Tools bolt to a robot through this piece, whose outer face must follow ISO 9409-1-100-6-M8: 125 mm across, 63 mm centring bore, six M8 threads on 100 mm and an 8 mm pin at 90° to the first. The reducer's output face lies 21 mm behind it. That output is 84 mm across, with six M8 threads on 46 mm, the first at 30°, and a 6 mm dowel, 6 mm proud, 36 mm from the axis at 90°. The reducer's fixed case lies 5 mm behind its output face. Tool spigots enter 5 mm. An 8 × 8 mm gauge bush goes into the rim at 150°, 12 mm behind the outer face. Loads are 60 kg, 300 N·m about the axis and 612 N·m tilting. Make 200 a year.

Customers will change tools often, so the threads should be steel; I turn the flange from 42CrMo4. The standard fixes the front, and the back is mine.

The disc is 24 mm thick, 3 more than the distance to the reducer. The extra forms a rim round the 84 mm output and centres the flange on it, while 2 mm remain to the fixed case. If the tool threads went right through, a screw that entered more than 26 mm would jam on the fixed case. So they stop 21 mm deep, and only their core holes run on through the last 3 mm, to let chips and dirt out. A bottoming tap finishes them, as its lead of at most two threads, 2.5 mm, ends within those 3 mm. A screw that is too long now stops in the flange and leaves the tool loose, so the manual limits screws to 20 mm of depth.

The 63 mm bore is 14 mm deep and leaves a 7 mm floor for the six reducer screws. Their 8 mm heads end 6 mm below the tool face, 1 mm clear of a tool's spigot. The dowel enters a 6 × 7 mm slot that points at the axis: it sets the angle and does not fight the centring rim. A blind radial hole takes the gauge bush.

The part in OpenSCAD (millimetres):

```openscad
// Tool flange. z = 0 is the reducer's output face, and z points to the tool, whose face is at z = 21; the first tool thread is on +x.

$fn = 96;
eps = 0.01;

PITCH = 1.25;  // M8
CLEARANCE = 9;

FLANGE_REACH = 170;
LEAD_IN = 0.5;
CARRIER_D = 84;
CARRIER_TOP = 21;
OUTPUT_BOLT_RING = 46;
OUTPUT_BOLT_GRIP = 7;
OUTPUT_DOWEL = [0, 36];
OUTPUT_DOWEL_D = 6;  // clocks each link on its reducer
OUTPUT_DOWEL_LENGTH = 12;
DOWEL_SLOT_LENGTH = 7;
DOWEL_SLOT_DEPTH = OUTPUT_DOWEL_LENGTH / 2 + 1;
GAUGE_BUSH = [5, 8, 8];  // DIN 179; in the mastering pose the two bushes of an axis are in line, and a 5 mm pin gauge enters both
MASTERING = 30;  // A6; the other axes at 0
DOWEL_SEAT = 7.97;
A6_SEAT = 128;

// ISO 9409-1-100-6-M8
TOOL_D = 125;
TOOL_T = 24;
TOOL_PILOT = 63;
TOOL_DOWEL = [0, 50];
TOOL_SCREW_D = 8;
TOOL_SCREW_RING = 100;
TOOL_THREAD = 21;  // only the core holes run on through the back, so a long screw can't reach the reducer's fixed case

TOOL_SEAT = A6_SEAT + CARRIER_TOP;
TOOL_FACE = FLANGE_REACH - TOOL_SEAT;
TOOL_BACK = TOOL_FACE - TOOL_T;
TOOL_FLANGE = [
    [0, 0],
    [CARRIER_D / 2, 0],
    [CARRIER_D / 2, TOOL_BACK + LEAD_IN],
    [CARRIER_D / 2 + LEAD_IN, TOOL_BACK],
    [TOOL_D / 2 - 1, TOOL_BACK],
    [TOOL_D / 2, TOOL_BACK + 1],
    [TOOL_D / 2, TOOL_FACE - 1],
    [TOOL_D / 2 - 1, TOOL_FACE],
    [TOOL_PILOT / 2 + LEAD_IN, TOOL_FACE],
    [TOOL_PILOT / 2, TOOL_FACE - LEAD_IN],
    [TOOL_PILOT / 2, OUTPUT_BOLT_GRIP],
    [0, OUTPUT_BOLT_GRIP]
];

module ring(diameter, count, first = 0) {
    for (k = [0 : count - 1])
        rotate(first + 360 * k / count)
            translate([diameter / 2, 0, 0])
                children();
}

module bore(diameter, z0, z1) {
    translate([0, 0, z0])
        cylinder(d = diameter, h = z1 - z0);
}

module slot(length, width) {
    hull()
        for (side = [-1, 1])
            translate([side * (length - width) / 2, 0])
                circle(d = width);
}

// In a link's face that lies on a reducer's carrier. It points at the axis: the pilot centres the link, and the dowel only clocks it.
module dowel_slot() {
    translate([OUTPUT_DOWEL[0], OUTPUT_DOWEL[1], -eps])
        rotate(atan2(OUTPUT_DOWEL[1], OUTPUT_DOWEL[0]))
            linear_extrude(DOWEL_SLOT_DEPTH + eps)
                slot(DOWEL_SLOT_LENGTH, OUTPUT_DOWEL_D);
}

module gauge_hole(depth = GAUGE_BUSH[2] + 1) {
    rotate(180 - MASTERING)
        translate([TOOL_D / 2, 0, TOOL_FACE - TOOL_T / 2])
            rotate([0, 90, 0])
                bore(GAUGE_BUSH[1], -depth, 2);
}

difference() {
    rotate_extrude($fn = 360)
        polygon(TOOL_FLANGE);

    ring(OUTPUT_BOLT_RING, 6, 30)
        bore(CLEARANCE, -eps, OUTPUT_BOLT_GRIP + eps);

    ring(TOOL_SCREW_RING, 6) {
        bore(TOOL_SCREW_D, TOOL_FACE - TOOL_THREAD, TOOL_FACE + eps);
        bore(TOOL_SCREW_D - PITCH, TOOL_BACK - eps, TOOL_FACE - TOOL_THREAD + eps);
    }

    translate(TOOL_DOWEL)
        bore(DOWEL_SEAT, TOOL_BACK - eps, TOOL_FACE + eps);

    dowel_slot();
    gauge_hole();
}
```
